Each of a grinder's three wafer chucks turns in a sleeve that hangs from the turntable; 180 sleeves a year. Datum: the chuck's axis, z 0 at the turntable's top.

- Bearings: two angular contact, 50 × 80 × 16, back to back, at z −186 to −170 and −26 to −10. An 80 mm shaft seal lies above them, up to z −2.
- The shaft's flange begins at z 1. A motor plate goes under the end at z −186, on three M6 screws on a 96 mm circle that reach 10 mm into the sleeve. Seen from above, each sits 30° clockwise from a jack screw. The motor stands on the plate, beside the sleeve.
- Turntable: hole 116 mm, flat underside at z −55.
- Three hollow jack screws M20 × 1 on a 146 mm circle stand against that underside, 12 mm of each showing. They set the chuck's angle, turned from below by a 10 mm hexagon key. An M8 bolt through each pulls the sleeve up.

Room: radius 110 mm down to z −86, 100 mm (to the motor) down to z −95, 70 mm below that.

The wheel presses down with 300 N, up to 100 mm off the axis. Grinding water is near.

The sleeve must hold a spinning chuck stiffly and let its angle be set finely. I turn it from GJL-300, which damps the wheel's chatter better than steel, nickel it against the water and grind the bearing seats last: a layer of only 0.01 mm on finished seats would make them 0.02 mm tighter.

The bearings' middles are 160 mm apart, so the off-centre force loads each sideways with about 300 × 100 / 160 = 188 N. Between their seats the bore narrows to 72 mm, and its two shoulders hold the outer rings. The seats are 0.012 mm tight.

The body is 110 mm across, which leaves 3 mm all round in the turntable's hole for tilting. A flange of 176 × 22 mm sits 12 mm under the turntable. The jack screws' threads enter it from above, 14 mm deep; below them a 12 mm hole passes the key and the bolt.

The force pulls the sleeve away from the turntable, so the bolts carry it: at worst 300/3 + 2 × 30 / (3 × 0.073) = 374 N on one, little for an M8.

Three M6 threads in the lower end take the motor plate.

The model, in OpenSCAD:

```openscad
// Chuck sleeve. Its two shoulders hold the bearings back to back.

$fn = 96;

TIGHT = 0.012;
CHUCK_BEARING = [50, 80, 16];  // bore, outside diameter, width
CHUCK_BEARING_Z = [-186, -26];
SLEEVE_D = 110;
SLEEVE_FLANGE = 176;
SLEEVE_END = CHUCK_BEARING_Z[0];
SLEEVE_FLANGE_Z = [-89, -67];
TILT_M = 20;
TILT_TAPPED = 14;
TILT_KEY_HOLE = 12;
TILT_CIRCLE = 146;
CHUCK_PLATE_M = 6;
CHUCK_PLATE_TAPPED = 12;
CHUCK_PLATE_CIRCLE = 96;

seat = CHUCK_BEARING[1];
width = CHUCK_BEARING[2];
low = SLEEVE_FLANGE_Z[0];
high = SLEEVE_FLANGE_Z[1];
lead = 1;
eps = 0.01;

// Places children on a bolt circle.
module bolt_circle(diameter, count, z, start = 0)
    for (k = [0 : count - 1])
        rotate([0, 0, start + 360 * k / count])
            translate([diameter / 2, 0, z])
                children();

// A tapped hole down from its mouth; it is drilled two pitches deeper.
module threaded(d, pitch, depth) {
    translate([0, 0, -depth])
        cylinder(d = d, h = depth + eps);
    translate([0, 0, -depth - 2 * pitch])
        cylinder(d = d - pitch, h = 2 * pitch + eps);
}

// The turned piece; its ends, shoulders and mouths have a lead-in.
module lathed() {
    outer = SLEEVE_D / 2;
    flange = SLEEVE_FLANGE / 2;
    bearing = (seat - TIGHT) / 2;
    bore = (seat - 8) / 2;
    lower_shoulder = SLEEVE_END + width;
    upper_shoulder = CHUCK_BEARING_Z[1];

    rotate_extrude($fn = 288)
        polygon([
            // outside, upward
            [outer - lead, SLEEVE_END], [outer, SLEEVE_END + lead],
            [outer, low],
            [flange - lead, low], [flange, low + lead],
            [flange, high - lead], [flange - lead, high],
            [outer, high],
            [outer, -lead], [outer - lead, 0],
            // inside, downward
            [bearing + lead, 0], [bearing, -lead],
            [bearing, upper_shoulder],
            [bore + lead, upper_shoulder], [bore, upper_shoulder - lead],
            [bore, lower_shoulder + lead], [bore + lead, lower_shoulder],
            [bearing, lower_shoulder],
            [bearing, SLEEVE_END + lead], [bearing + lead, SLEEVE_END]
        ]);
}

// The threads in the flange open toward the turntable's underside, with a key hole through to the other side.
module tilt_holes() {
    bolt_circle(TILT_CIRCLE, 3, high)
        threaded(TILT_M, 1, TILT_TAPPED);
    bolt_circle(TILT_CIRCLE, 3, low - eps)
        cylinder(d = TILT_KEY_HOLE, h = high - low + 2 * eps);
}

module chuck_plate_holes()
    bolt_circle(CHUCK_PLATE_CIRCLE, 3, SLEEVE_END, 90)
        rotate([180, 0, 0])
            threaded(CHUCK_PLATE_M, 1, CHUCK_PLATE_TAPPED);

difference() {
    lathed();
    tilt_holes();
    chuck_plate_holes();
}
```
